This strip closes a robot vacuum's bumper from below, keeps it on the chassis and limits its travel: 4 mm back, 3 mm to each side. Datum: robot's centre on the floor, y rearward, z up; arcs are centred at y 1.5.

The bumper, of PC-ABS, has its lower edge and ten screw bosses at z 21.2, radius 170.3, at 10.4, 28, 47, 66.5 and 85° either side of the front. The screws are 2.2 mm with 4.2 mm heads. Its skin's outer radius is 177.5. Above the strip lies the chassis ledge, z 21.5 to 24. It has a shaped slot at each side for a 4 mm round stop, which rests at x ±167.3, y −1.8. Two sensor towers, 25 mm long, reach out to radius 162 at 64° either side. Nothing may hang below z 17, so that door sills pass. We need 30,000 a year.

It is a long, thin arc with small details on both faces, so I mould it in ABS, 2 mm thick, between radii 164.7 and 175.7. The inner part runs 0.3 mm under the chassis ledge and so keeps the bumper from lifting off.

Two pegs, 4 mm across and 2.8 high, run in the ledge's slots and stop the travel. They take what the bumper's springs do not absorb, so I want them tested with hits at full speed.

Strip and bumper shrink differently. The two middle screws locate the strip in round holes; the other eight stand in slots 1 mm longer, covered by their heads. Heads are sunk 0.7 mm. An edge bead and short ribs every 7°, all 0.9 mm high, stiffen the underside, whose lowest point is z 18.3; the screw heads, 1.8 mm high, reach down to z 18.1. At full sway the inner edge would touch the sensor towers, so it has a notch there, 30 mm long and 1.5 deep.

CAD program (CadQuery, mm):

```python
"""Bumper strip."""

import math
import cadquery as cq

SMALL_CLEAR = 2.4
SEAM = 24
CLIFFS = [(0, -150.5, 0), (141, -66.5, 245), (-141, -66.5, 295)]  # sensor towers at the front, left and right: x, y, heading of their length
BUMPER_AT = (0, 1.5)
BUMPER_Z = 21.2
STRIP_R, STRIP_T, STRIP_END, STRIP_RIB_PITCH = (164.7, 175.7), 2, 6, 7
STRIP_SCREW_R = 170.3
STRIP_SCREW_ANGLES = (10.4, 28, 47, 66.5, 85)
STRIP_PLAY, STRIP_SEAT_D = 1, 5.2  # the two middle screws locate the strip; the others stand in slots that are this much longer, under their heads
STRIP_RELIEF = (30, 1.5)  # length and depth of the notches that clear the side cliff towers when the bumper sways
STOP_PEG = (167.3, -1.8)
STOP_PEG_D = 4


def toward(point, distance, angle):
    return point[0] + distance * math.cos(math.radians(angle)), point[1] + distance * math.sin(math.radians(angle))


def bearing(a, b):
    return math.degrees(math.atan2(b[1] - a[1], b[0] - a[0]))


def long_hole(d, play, at, origin):
    """A hole that is longer by the play along the line from origin, the way in which two mouldings shrink apart."""
    return cq.Workplane("XY", origin=(*at, under)).slot2D(d + play, d, bearing(origin, at)).extrude(STRIP_T)


def round_front(radius, angle):
    """A point on the bumper's circle, so many degrees from the front."""
    return toward(BUMPER_AT, radius, angle - 90)


def band(inner, outer, z0, height):
    """The part of a ring round the bumper's centre that lies ahead of the strip's ends."""
    x_in, x_out = (math.sqrt(r**2 - (STRIP_END - BUMPER_AT[1]) ** 2) for r in (inner, outer))
    return (
        cq.Workplane("XY", origin=(0, 0, z0))
        .moveTo(-x_out, STRIP_END)
        .threePointArc(round_front(outer, 0), (x_out, STRIP_END))
        .lineTo(x_in, STRIP_END)
        .threePointArc(round_front(inner, 0), (-x_in, STRIP_END))
        .close()
        .extrude(height)
    )


STRIP_SCREWS = [round_front(STRIP_SCREW_R, s * a) for s in (-1, 1) for a in STRIP_SCREW_ANGLES]

under = BUMPER_Z - STRIP_T
length, depth = STRIP_RELIEF
relief = (
    cq.Workplane("XY", origin=(*BUMPER_AT, under))
    .transformed(rotate=(0, 0, bearing(BUMPER_AT, CLIFFS[1])))
    .center(STRIP_R[0] + depth - 5, 0)
    .rect(10, length)
    .extrude(STRIP_T)
    .edges("|Z")
    .fillet(4)
)

# the strip, with a lip along its outer edge
strip = band(*STRIP_R, under, STRIP_T)
strip = strip.union(band(STRIP_R[1] - 1.2, STRIP_R[1], under - 0.9, 0.9))

# ribs behind the lip, except where a screw sits
for k in range(-13, 14):
    angle = k * STRIP_RIB_PITCH
    at = round_front(STRIP_R[1] - 3, angle)
    if min(math.dist(at, screw) for screw in STRIP_SCREWS) > 3.5:
        web = (
            cq.Workplane("XY", origin=(*at, under - 0.9))
            .transformed(rotate=(0, 0, angle))
            .rect(1, 5)
            .extrude(0.9)
        )
        strip = strip.union(web)

# stop pegs
pegs = (
    cq.Workplane("XY", origin=(0, 0, BUMPER_Z))
    .pushPoints([STOP_PEG, (-STOP_PEG[0], STOP_PEG[1])])
    .circle(STOP_PEG_D / 2)
    .extrude(SEAM - BUMPER_Z)
)
strip = strip.union(pegs)

strip = strip.cut(relief).cut(relief.mirror("YZ"))

# screw holes, slots and seats
screw_holes = (
    cq.Workplane("XY", origin=(0, 0, under))
    .pushPoints(STRIP_SCREWS[::len(STRIP_SCREW_ANGLES)])
    .circle(SMALL_CLEAR / 2)
    .extrude(STRIP_T)
)
strip = strip.cut(screw_holes)

for a in STRIP_SCREW_ANGLES[1:]:
    slot = long_hole(SMALL_CLEAR, STRIP_PLAY, round_front(STRIP_SCREW_R, a), round_front(STRIP_SCREW_R, 0))
    strip = strip.cut(slot).cut(slot.mirror("YZ"))

seats = (
    cq.Workplane("XY", origin=(0, 0, under - 1))
    .pushPoints(STRIP_SCREWS)
    .circle(STRIP_SEAT_D / 2)
    .extrude(1.7)
)
strip = strip.cut(seats)

result = strip
```
